A wheelchair's seat lifts off its post for transport, and this part under the seat pan is what drops over the post. The post carries the pan on its end, leans back 23 degrees, measures 167 × 97 mm with 31.5 mm corners, and carries 1.3 mm thick slide pads on them; lower down it runs on equal pads in the fixed part of the column. Taken along the post's axis down from the pan's flat underside, an 8 mm lock pin with an M12 body enters from behind at 17.4 mm, cables pass out on both sides at 21.7 mm through 16 mm bushes, and a connector hangs inside the front wall, in a 48 mm wide notch in the post, by two M4 screws, 28 mm apart, at 33.2 mm; the seat's plastic shell leaves 59 mm of height. Hard braking presses post and socket together with 1.8 kN; two channels, which reach from the pan down inside the post, take the other half of the tipping couple about 100 mm lower. We need 2,000 a year.

The pan rests on the post's end, so the socket only has to guide, to take sideways forces and to hold the lock, which keeps the seat from lifting off. Its bore must suit the same pads as the column's fixed part, so both can be cut from one extrusion: 180 × 110 mm outside, 5 mm walls, 38 mm outer corners. That leaves 1.5 mm round the post for the 1.3 mm pads.

6063-T6 extrudes well in this section and welds to the pan. The piece is sawn at 23 degrees at both ends, so it stands level under the pan and is 58 mm high, within the 59 mm allowed.

The 5 mm wall takes the lock's M12 fine thread directly. The side holes are 16 mm for the cable bushes. The two connector holes in front are countersunk from outside, which keeps the screw heads flush. All holes are square to the walls, so they can be drilled before the socket is welded in.

The model, in CadQuery:

```python
"""Seat socket. The origin lies on the post's axis, 480.2 mm below the pan's underside; z runs up that axis, and y square to it to the rear. PAN_TOP, SOCKET_FOOT and SEAT_PIN_Z are heights above the floor."""

import math
import cadquery as cq


def cos(a):
    return math.cos(math.radians(a))


def tan(a):
    return math.tan(math.radians(a))


CLEAR, SUNK = {3: 3.4, 4: 4.5, 5: 5.5, 6: 6.6, 8: 9, 10: 11}, {4.5: 8.96, 6.6: 13.44}  # clearance holes, and their countersinks
COLUMN_LEAN, COLUMN_W, COLUMN_D, COLUMN_R, COLUMN_WALL = 23, 180, 110, 38, 5
COLUMN_FOOT = (292, 110)
PAN_TOP = 556
PAN_T = 4
SOCKET_FOOT = 494
PAN_UNDER = PAN_TOP - PAN_T
SEAT_PIN_Z = 536
COUPLING_AT = 438
COUPLING_HIGH = 18
COUPLING_SCREWS = 14
RAIL_H = 40
SLIDE_Z = PAN_UNDER - RAIL_H / 2


def up_column(z):
    """How far along the column's axis a height lies."""
    return (z - COLUMN_FOOT[1]) / cos(COLUMN_LEAN)


def column_section(inset=0):
    return (
        cq.Sketch()
        .rect(COLUMN_W - 2 * inset, COLUMN_D - 2 * inset)
        .vertices()
        .fillet(COLUMN_R - inset)
        .reset()
    )


def column_tube(z0, z1):
    """Both ends are sawn level."""
    low, high = up_column(z0), up_column(z1)
    rise = COLUMN_D * tan(COLUMN_LEAN)
    base = cq.Workplane("XY", origin=(0, 0, low - 40))
    length = high - low + 80
    tube = base.placeSketch(column_section()).extrude(length).cut(
        cq.Workplane("XY", origin=(0, 0, low - 40)).placeSketch(column_section(COLUMN_WALL)).extrude(length)
    )
    level = (
        cq.Workplane("YZ")
        .polyline([(-COLUMN_D, low - rise), (COLUMN_D, low + rise), (COLUMN_D, high + rise), (-COLUMN_D, high - rise)])
        .close()
        .extrude(COLUMN_W, both=True)
    )
    return tube.intersect(level)


# threads at their major diameter
seat_pin_bore = cq.Workplane("XZ", origin=(0, COLUMN_D / 2 + 1, up_column(SEAT_PIN_Z))).circle(12 / 2).extrude(COLUMN_WALL + 2)
slide_bores = cq.Workplane("YZ", origin=(0, 0, up_column(SLIDE_Z))).circle(16 / 2).extrude(COLUMN_W, both=True)

# For ISO 10642 screws
result = (
    column_tube(SOCKET_FOOT, PAN_UNDER)
    .cut(seat_pin_bore)
    .cut(slide_bores)
    .copyWorkplane(cq.Workplane("XZ", origin=(0, -COLUMN_D / 2, COUPLING_AT + COUPLING_HIGH / 2)))
    .pushPoints([(COUPLING_SCREWS, 0), (-COUPLING_SCREWS, 0)])
    .cskHole(CLEAR[4], SUNK[CLEAR[4]], 90, depth=2 * COLUMN_WALL)
)
```
